Keep hands and loose cables off a drive sprocket inside the hull when the hatch is open. There are two per rover, 80 a year.

The sprocket hangs beside an upright motor plate. Its axis lies 133.7 mm below the top of a steel bar, 28 mm wide and 8 mm thick, which is welded along the plate's head. Measured out from the plate's face, the chain reaches 36 mm. The sprocket's 56 mm hub runs on to 85 mm, and its teeth are 88 mm across, or 98 mm with the chain on them. Jack screws with 15 mm heads stand in the bar, 62 mm either side of the axis. They press on two fixed stays, 24 mm thick, which run out from the plate's face below them, and the guard must come down between these. The bar has two M4 threads for the guard, 22 mm either side of the axis and 16 mm out from the plate's face. Another chain passes 240 mm below the bar's top.

Plate, bar and sprocket move together when the chain is tightened. The guard goes on last, from above, with the chain in place. It carries no load but a hand's push.

Mounting the guard on the bar lets it travel with the sprocket, so its clearances don't change when the chain is tightened.

It is an angle of 4 mm aluminium 5052, laser cut and folded once to a 6 mm inside radius. The short flange lies on the bar, with two 4.5 mm holes, 44 mm apart, for M4 screws. The long face hangs 44 mm from the motor plate, 8 mm outside the chain, and reaches 186 mm down, well above the next chain.

The hub sticks out through that face, and the guard has to come down over it. A fork 64 mm wide, open at the bottom and rounded on the sprocket's axis, clears the 56 mm hub by 4 mm.

At 96 mm, the guard covers the 88 mm toothed ring above the axis and all but 1 mm a side of the chain there, and still leaves 2 mm to each stay and over 6 mm to the jack screws' heads. It can be lifted off without touching the chain.

The angle alone doesn't keep hands off. Below the axis the fork bares the lowest teeth and lets a finger in where the chain runs onto them, and at the guard's foot the chain spreads 8 mm beyond each edge. A cover closes both. It is a piece of its own, not drawn below, and is asked of the lead engineer as a new part, two per rover: 2 mm aluminium 5052, 116 mm wide and 52 mm high, with a half-round of 32 mm radius in its top edge for the hub, and two 4.5 mm holes for its screws. It is too wide to pass between the stays, which leave 100 mm, so once the guard is down it goes in on end, outside one of them, and is turned round the hub until it hangs below. Two M4 x 6 screws hold it to threads in the prongs, 40 mm either side of the axis and 26 mm below it, and end flush with the guard's inner face; it comes off before the guard is lifted. Without the cover, the guard doesn't keep hands off. The sides stay open, so the battery must be isolated before anyone reaches in.

A hand's push sets the angle's thickness. In 2 mm sheet, even without the fork, 3 x 70,000 x 64 x 8 / 186³ = 17 N at the foot bends it by 8 mm, onto the chain. At 4 mm it is eight times as stiff, and with fork and flange counted it takes about 90 N to reach the chain.

CAD program (CadQuery, mm):

```python
"""Drive guard."""

import math
import cadquery as cq

STOUT = 6
MEDIUM = 4
PASS = {3: 3.4, 4: 4.5, 5: 5.5, 6: 6.6, 8: 9, 12: 13.5, 16: 17.5}  # clearance holes
MIDDLE_Z = 203
PITCH = 19.05
AXLE_TEETH = 21
SMALL_TEETH = 13
DRIVE_LINKS = 36
MOUNT_TOP = 516
JACK_AT = 16
GUARD_SCREWS_X, DRIVE_GUARD_HALF, DRIVE_GUARD_OUT, DRIVE_GUARD_DOWN, DRIVE_GUARD_FORK = (-22, 22), 48, 44, 186, 64
DRIVE_COVER_SCREW = (40, 26)  # the screws of the fork's cover, a separate piece: beside and below the sprocket's axis


def pitch_radius(teeth):
    return PITCH / 2 / math.sin(math.pi / teeth)


def chain_legs(wheels):
    """For wheels (x, y, teeth) listed clockwise: where each run leaves its wheel, its length, and the wrap on the next wheel, in pitches.
    A wheel outside the loop has its teeth negative."""
    pairs = list(zip(wheels, wheels[1:] + wheels[:1]))
    leave, runs = [], []
    for a, b in pairs:
        apart, step = math.dist(a[:2], b[:2]), pitch_radius(a[2]) - pitch_radius(b[2])
        leave.append(math.atan2(b[1] - a[1], b[0] - a[0]) + math.acos(step / apart))
        runs.append(math.sqrt(apart**2 - step**2) / PITCH)
    wraps = [(p - q) % math.copysign(math.tau, b[2]) / math.tau * b[2] for p, q, (_, b) in zip(leave, leave[1:] + leave[:1], pairs)]
    return list(zip(pairs, leave, runs, wraps))


def tensioned(wheels_for, slack, tight, links):
    """The wheels with the adjustable one set so that the chain is taut."""
    for _ in range(40):
        middle = (slack + tight) / 2
        length = sum(run + wrap for *_, run, wrap in chain_legs(wheels_for(middle)))
        slack, tight = (middle, tight) if length < links else (slack, middle)
    return wheels_for(slack)


DRIVE_LOOP = tensioned(lambda high: [(0, 0, AXLE_TEETH), (0, high, SMALL_TEETH)], 150, 250, DRIVE_LINKS)
DRIVE_Z = MIDDLE_Z + DRIVE_LOOP[1][1]

DRIVE_GUARD_HOLES = [(x, JACK_AT) for x in GUARD_SCREWS_X]
DRIVE_COVER_HOLES = [(side * DRIVE_COVER_SCREW[0], DRIVE_Z - MOUNT_TOP - DRIVE_COVER_SCREW[1]) for side in (1, -1)]

guard = (
    cq.Workplane("YZ")
    .moveTo(STOUT, 0)
    .lineTo(DRIVE_GUARD_OUT - STOUT, 0)
    .tangentArcPoint((DRIVE_GUARD_OUT, -STOUT), relative=False)
    .lineTo(DRIVE_GUARD_OUT, -DRIVE_GUARD_DOWN)
    .lineTo(DRIVE_GUARD_OUT + MEDIUM, -DRIVE_GUARD_DOWN)
    .lineTo(DRIVE_GUARD_OUT + MEDIUM, -STOUT)
    .tangentArcPoint((DRIVE_GUARD_OUT - STOUT, MEDIUM), relative=False)
    .lineTo(STOUT, MEDIUM)
    .close()
    .extrude(DRIVE_GUARD_HALF, both=True)
)

fork = (
    cq.Workplane("XZ", origin=(0, DRIVE_GUARD_OUT, 0))
    .pushPoints([(0, -DRIVE_GUARD_DOWN)])
    .slot2D(2 * (DRIVE_GUARD_DOWN + DRIVE_Z - MOUNT_TOP) + DRIVE_GUARD_FORK, DRIVE_GUARD_FORK, 90)
    .extrude(-MEDIUM)
)
cover_holes = (  # M4 threads
    cq.Workplane("XZ", origin=(0, DRIVE_GUARD_OUT, 0))
    .pushPoints(DRIVE_COVER_HOLES)
    .circle(2)
    .extrude(-MEDIUM)
)
screw_holes = cq.Workplane("XY").pushPoints(DRIVE_GUARD_HOLES).circle(PASS[4] / 2).extrude(MEDIUM)

result = guard.cut(fork).cut(cover_holes).cut(screw_holes)
```
